- Closes the outer end of a drone's arm, where a clamp holds the motor. Keeps rain and dirt out at that end.
- Datum: the clamp's end face, on the arm's axis; z outward.
- Clamp: 37 mm outside, with a 30.05 mm bore that is 7.8 mm deep. A 1.6 mm slit runs along its whole underside, and opens the space behind the cap downward.
- Two M3 set screws come in through the clamp from opposite sides, 4.5 mm behind its face.
- Technicians take the cap off to look at the cables behind it, perhaps after years outdoors.
- Load: knocks, as it is the end of the arm.
- Make 480 a year.

The cap is round throughout and takes knocks, so I turn it from 6061 bar.

A 30 mm spigot, 7.5 mm long, fits the clamp's bore with 0.05 mm of play and stops 0.3 mm short of the bottom, so the flange seats on the face. The set screws press on the spigot's 3 mm wall. From behind it is bored out to 24 mm to save weight, which leaves a 3.5 mm web at the front. The web has no vent hole: even a 2 mm one would face the weather and let driven rain in to the cables. The slit under the clamp lets air in and out without it.

The head is 41 mm across, 2 mm prouder than the clamp all round, so it takes knocks before the clamp does. Behind it a groove 3.5 mm wide leaves room for a tool to draw the cap out. If it has stuck, six 2.5 mm holes in the front rim take a pin spanner to twist it free; they are drilled in a jig. Inside the rim lies a shallow dish.

CAD program (CadQuery, mm):

```python
"""End cap."""

import cadquery as cq

TUBE_D = 30
CLAMP_D = 37
CAP_D, CAP_HOLES = 41, (6, 35.5, 2.5, 3)

CAP_SPIGOT, CAP_NECK, CAP_L, CAP_DISH, CAP_HOLLOW = 7.5, (29, 1.5, 5), 13, (32, 27, 2.5), (24, 7)
CAP_BACK = [(TUBE_D / 2 - 0.5, -CAP_SPIGOT), (TUBE_D / 2, -CAP_SPIGOT + 0.5), (TUBE_D / 2, 0), (CLAMP_D / 2 - 0.5, 0), (CLAMP_D / 2 - 0.5, CAP_NECK[2]),
            (CAP_D / 2 - 0.6, CAP_NECK[2]), (CAP_D / 2, CAP_NECK[2] + 0.6)]
CAP_FRONT = [(CAP_D / 2 - 1, CAP_L), (CAP_D / 2, CAP_L - 1)]
CAP_RECESS = [(CAP_DISH[0] / 2, CAP_L), (CAP_DISH[1] / 2, CAP_L - CAP_DISH[2])]


def make_end_cap():
    """Its web is closed against rain; the clamp's slit lets air in and out."""
    profile = [(0, -CAP_SPIGOT), *CAP_BACK, *CAP_FRONT[::-1], *CAP_RECESS, (0, CAP_RECESS[-1][1])]
    d, z0, z1 = CAP_NECK
    neck = cq.Workplane("XY", origin=(0, 0, z0)).circle(CAP_D).circle(d / 2).extrude(z1 - z0)
    count, pitch_d, hole_d, depth = CAP_HOLES
    return (
        cq.Workplane("XZ")
        .polyline(profile)
        .close()
        .revolve(360, (0, 0), (0, 1))
        .cut(neck)
        .faces("<Z")
        .workplane(origin=(0, 0, 0))
        .hole(CAP_HOLLOW[0], CAP_SPIGOT + CAP_HOLLOW[1])
        .faces(">Z")
        .workplane(origin=(0, 0, 0))
        .polarArray(pitch_d / 2, 0, 360, count)
        .hole(hole_d, depth)
    )


result = make_end_cap()
```
